A magnet rotor turning at 4,500 rpm is balanced by taking metal away at its two ends. This plate supplies that metal.

- It sits on a 40.06 mm shaft seat and must not shift on it.
- One plate is clamped between the core and a 48 mm shaft collar with a 0.5 mm root radius; the other between the core and a nut with a 50 mm face.
- The core is 77 mm across. The magnets on it reach 84 mm and end 0.25 mm short of the core's faces.
- The plate must not lead the magnets' flux round their ends.
- The stationary winding support begins at 86.6 mm diameter, and each plate may take up to 6 mm of length.
- Correction needed: up to 100 g mm at each end.
- 20,000 pieces a year.

Steel beside the magnets would short part of their flux, so the plate is brass, which is also heavy and blanks well. It is a plain disc 82 mm across and 4 mm thick, blanked from strip.

One flat-bottomed hole of 6 mm, 3 mm deep at 36 mm radius, removes 0.72 g, or 26 g mm. Four such holes close together give the 100 g mm asked for, and 1 mm of brass remains under each.

At 82 mm the plate overlaps most of the magnets' ends and backs up their glue, yet stays 2.3 mm clear of the winding support. The bore is turned to 40 mm after blanking. This centres the disc and gives a press fit of 0.06 mm on the seat. A 0.5 mm chamfer on one side of the bore clears the collar's root radius, so the plate seats flat.

CAD program (CadQuery, mm):

```python
"""Balancing plate."""

import cadquery as cq

LEAD = 0.5  # lead-in chamfer
CORE_BORE = 40
BALANCE_D, BALANCE_T = 82, 4

plate = (
    cq.Workplane("XY")
    .circle(BALANCE_D / 2)
    .circle(CORE_BORE / 2)
    .extrude(BALANCE_T)
    .faces("<Z")
    .edges(cq.selectors.RadiusNthSelector(0))
    .chamfer(LEAD)
)

result = plate
```
